We need the skin between an underwater glider's 320 mm hull and its separate nose tip. It floods, so it carries no depth pressure, only water flow and handling.

Take x forward from the rear edge. The hull's seat, 313.2 mm across, reaches 20 mm inside, with six M4 threads at x = 10, every 60° from port. The tip starts at x = 370, where it is 247.7 mm across, with four M4 threads on a 109 mm radius at 45°. Ballast reaching 96.3 mm from the axis passes through the front opening.

An echo sounder 30 mm across looks out from a face centred at x = 338, 122 mm below the axis, along a line 25° forward of straight down. Its view must be clear. Water and air must get in and out quickly. Ten a year, so expensive tooling won't pay.

At ten a year a moulded composite shell would have to carry the cost of its mould, so this is spun from 5052 aluminium over a former. The shape suits spinning: 80 mm of cylinder, then an ellipse that only gets smaller toward the front. The wall is 3 mm, which brings the outside flush with the 320 mm hull and leaves depth for countersunk M4 heads.

The front turns in to a flat flange for the tip's four screws. Its 196 mm hole clears the ballast by 1.7 mm at the closest point. The sounder's window is 38 mm, cut along the beam, so 4 mm is free round its face.

Four 12 mm holes flood and drain the space, two of them at the very bottom. A 5 mm hole on top lets out the last air, which would otherwise upset the trim. The rear rim and both edges of the 196 mm hole, window, flood holes and vent are broken by at least 0.2 mm for the hands, and then the shell is painted. Left sharp, the 196 mm hole could cut fingers at work on the tip's screws, only 11 mm away, and the other holes a hand inside the shell. The screw holes are only deburred, since heads, hull and tip cover their edges.

CAD program (FreeCAD, mm):

```python
"""Nose fairing."""

import math
import FreeCAD as App
import Part
from FreeCAD import Vector

CLEARANCE = {3: 3.4, 4: 4.5, 5: 5.5, 6: 6.6, 8: 9.0, 10: 11.0}
SUNK_HEAD = {4: (8.96, 2.5), 5: (11.2, 3), 6: (13.44, 4)}  # ISO 10642: diameter, key
SUNK = 0.15  # countersunk heads lie this far under a curved skin
BREAK, SHEET_BREAK = 0.4, 0.2  # chamfers: both mouths of the flood and vent holes; rear rim, front hole and window
FORWARD = Vector(1, 0, 0)
DOWN = Vector(0, 0, -1)
HULL_R = 160
HULL_L = 1500
SEAT_L = 20
FORE_END = HULL_L + SEAT_L
FAIRING_SCREW_X, FAIRING_SCREWS = 10, 6
CAP_H = 68
NOSE_STRAIGHT, NOSE_ELLIPSE, NOSE_SEAM = 80, 458, 370
NOSE_WALL, NOSE_FLANGE_HOLE, NOSE_SCREW_R = 3, 196, 109  # flange
VENT_D = 5
NOSE_VENT_X = 40
FRONT_FACE_X = FORE_END + CAP_H
POST_L = 180
RING_T = 10
NOSE_PLATE_X, NOSE_PLATE_T = FRONT_FACE_X + RING_T + POST_L, 8
STRUT_X = NOSE_PLATE_X + NOSE_PLATE_T
ALTIMETER_Z = -76
ALTIMETER, ALTIMETER_TILT, ALTIMETER_WINDOW, BRACKET_REACH = (30, 64), 25, 38, 28  # diameter and length; tilted forward by the angle of a dive, it then looks straight down


def plain(d, depth, spots, sink=0):
    """Through holes: where each starts, its direction, diameter, depth and countersink."""
    return [(at, along, d, depth, sink) for at, along in spots]


def clear(size, depth, spots, sunk=False):
    return plain(CLEARANCE[size], depth, spots, sink=SUNK_HEAD[size][0] + 2 * SUNK if sunk else 0)


def open_holes(d, depth, spots):
    """Holes that no screw covers have their mouths broken."""
    return plain(d, depth, spots, sink=d + 2 * BREAK)


def inner_mouths(holes):
    """Countersinks from inside the shell, slimmer than the holes whose far mouths they break."""
    return [(at + along * depth, along * -1, d / 2, depth, sink) for at, along, d, depth, sink in holes]


def polar(r, angle):
    """(y, z) at an angle from port toward the top."""
    return r * math.cos(math.radians(angle)), r * math.sin(math.radians(angle))


def circle(r, count, first=0):
    return [polar(r, first + 360 * k / count) for k in range(count)]


def across(x, spots, along):
    return [(Vector(x, y, z), along) for y, z in spots]


def radial(x, r, count, first=0):
    """Places and inward directions round the x axis."""
    return [(Vector(x, r * y, r * z), Vector(0, -y, -z)) for y, z in circle(1, count, first)]


def cutter(d, depth, sink):
    """What a hole removes, down from z = 0."""
    r, end = d / 2, depth + 1
    wall = [(sink / 2 + 1, 1), (r, r - sink / 2), (r, -end)] if sink else [(r, 1), (r, -end)]
    points = [Vector(*polar(u, 40), v) for u, v in [(0, 1), *wall, (0, -end), (0, 1)]]
    return Part.Face(Part.makePolygon(points)).revolve(Vector(0, 0, 0), Vector(0, 0, 1), 360)


def facing(at, along):
    """The place of a screw or cutter whose shank points that way."""
    mouth = Part.Circle(at, along * -1, 1)
    return App.Placement(at, App.Rotation(mouth.XAxis, mouth.YAxis, mouth.Axis, "ZXY"))


def drill(shape, holes):
    """Cuts the holes out of the shape, those of one size together."""
    for size in dict.fromkeys(h[2:] for h in holes):
        tools = []
        for at, along, *_ in [h for h in holes if h[2:] == size]:
            tool = cutter(*size)
            tool.Placement = facing(at, along)
            tools.append(tool)
        shape = shape.cut(tools)
    return shape


def nose_r(x, wall=0):
    return (HULL_R - wall) * math.sqrt(1 - (max(x - NOSE_STRAIGHT, 0) / (NOSE_ELLIPSE - wall)) ** 2)


def nose_curve(start, end, wall=0):
    """Points on the nose's ellipse, closer together toward its tip."""
    first, last = (math.asin((x - NOSE_STRAIGHT) / (NOSE_ELLIPSE - wall)) for x in (start, end))
    stations = [NOSE_STRAIGHT + (NOSE_ELLIPSE - wall) * math.sin(first + (last - first) * k / 16) for k in range(17)]
    return [Vector(x, nose_r(x, wall), 0) for x in stations]


def on_nose(x, angle):
    """A place on the nose's skin and the inward normal there."""
    slope = nose_r(x + 0.5) - nose_r(x - 0.5)
    return Vector(x, *polar(nose_r(x), angle)), Vector(slope, *polar(-1, angle)).normalize()


TILT = App.Rotation(Vector(0, 1, 0), -ALTIMETER_TILT)
BEAM = TILT.multVec(DOWN)
ALTIMETER_ARM = TILT.multVec(Vector(BRACKET_REACH, 0, 0))
ALTIMETER_ROOT = Vector(STRUT_X - HULL_L, 0, ALTIMETER_Z) + ALTIMETER_ARM  # from the nose's root
WINDOW_HOLE = plain(ALTIMETER_WINDOW, 15, [(ALTIMETER_ROOT + BEAM * (ALTIMETER[1] + 15), BEAM * -1)])  # in line with the altimeter's beam
NOSE_SCREW_HOLES = clear(4, NOSE_WALL, radial(SEAT_L - FAIRING_SCREW_X, HULL_R, FAIRING_SCREWS), sunk=True)
TIP_SCREW_HOLES = clear(4, NOSE_WALL, across(NOSE_SEAM - NOSE_WALL, circle(NOSE_SCREW_R, 4, 45), FORWARD))
NOSE_FLOOD_HOLES = open_holes(12, NOSE_WALL, [on_nose(x, angle) for x in (60, 200) for angle in (40, 270)])
NOSE_VENT_HOLE = open_holes(VENT_D, NOSE_WALL, [on_nose(NOSE_VENT_X, 90)])
NOSE_HOLES = NOSE_SCREW_HOLES + TIP_SCREW_HOLES + NOSE_FLOOD_HOLES + WINDOW_HOLE + NOSE_VENT_HOLE + inner_mouths(NOSE_FLOOD_HOLES + NOSE_VENT_HOLE)


def nose_skin(wall):
    """The ellipse, wall under the nose's skin, the fillet at its front, and where that fillet ends."""
    front = NOSE_SEAM - wall
    r = NOSE_WALL + 1 - wall
    curve = Part.BSplineCurve()
    curve.interpolate(nose_curve(NOSE_STRAIGHT, front, wall))
    edge = curve.toShape()
    # find where a circle that touches the front also touches the ellipse
    low, high = curve.FirstParameter, curve.LastParameter
    for _ in range(60):
        u = (low + high) / 2
        touch, tangent = edge.valueAt(u), edge.tangentAt(u)
        centre = touch + Vector(tangent.y, -tangent.x, 0) * r
        if centre.x + r > front:
            high = u
        else:
            low = u
    end = Vector(front, centre.y, 0)
    middle = centre + ((touch - centre) + (end - centre)).normalize() * r
    return curve.toShape(curve.FirstParameter, u), Part.Arc(touch, middle, end).toShape(), end


outer, outer_fillet, outer_end = nose_skin(0)
inner, inner_fillet, inner_end = nose_skin(NOSE_WALL)
hole_r = NOSE_FLANGE_HOLE / 2
inner_r = HULL_R - NOSE_WALL
back = NOSE_SEAM - NOSE_WALL

# flange, with both edges of the front hole chamfered
flange = Part.makePolygon([
    outer_end,
    Vector(NOSE_SEAM, hole_r + SHEET_BREAK, 0),
    Vector(NOSE_SEAM - SHEET_BREAK, hole_r, 0),
    Vector(back + SHEET_BREAK, hole_r, 0),
    Vector(back, hole_r + SHEET_BREAK, 0),
    inner_end,
])
# straight part, with the rear rim chamfered
rear = Part.makePolygon([
    Vector(NOSE_STRAIGHT, inner_r, 0),
    Vector(SHEET_BREAK, inner_r, 0),
    Vector(0, inner_r + SHEET_BREAK, 0),
    Vector(0, HULL_R - SHEET_BREAK, 0),
    Vector(SHEET_BREAK, HULL_R, 0),
    Vector(NOSE_STRAIGHT, HULL_R, 0),
])
section = Part.Wire([outer, outer_fillet, *flange.Edges, inner_fillet, inner, *rear.Edges])

nose = Part.Face(section).revolve(Vector(0, 0, 0), Vector(1, 0, 0), 360)
nose = drill(nose, NOSE_HOLES)

window_at = WINDOW_HOLE[0][0]
window_edges = [e for e in nose.Edges if (e.CenterOfMass - window_at).Length < 25 and not isinstance(e.Curve, Part.Line)]
nose = nose.makeChamfer(SHEET_BREAK, window_edges)  # both edges of the window

result = nose
Part.show(result)
```
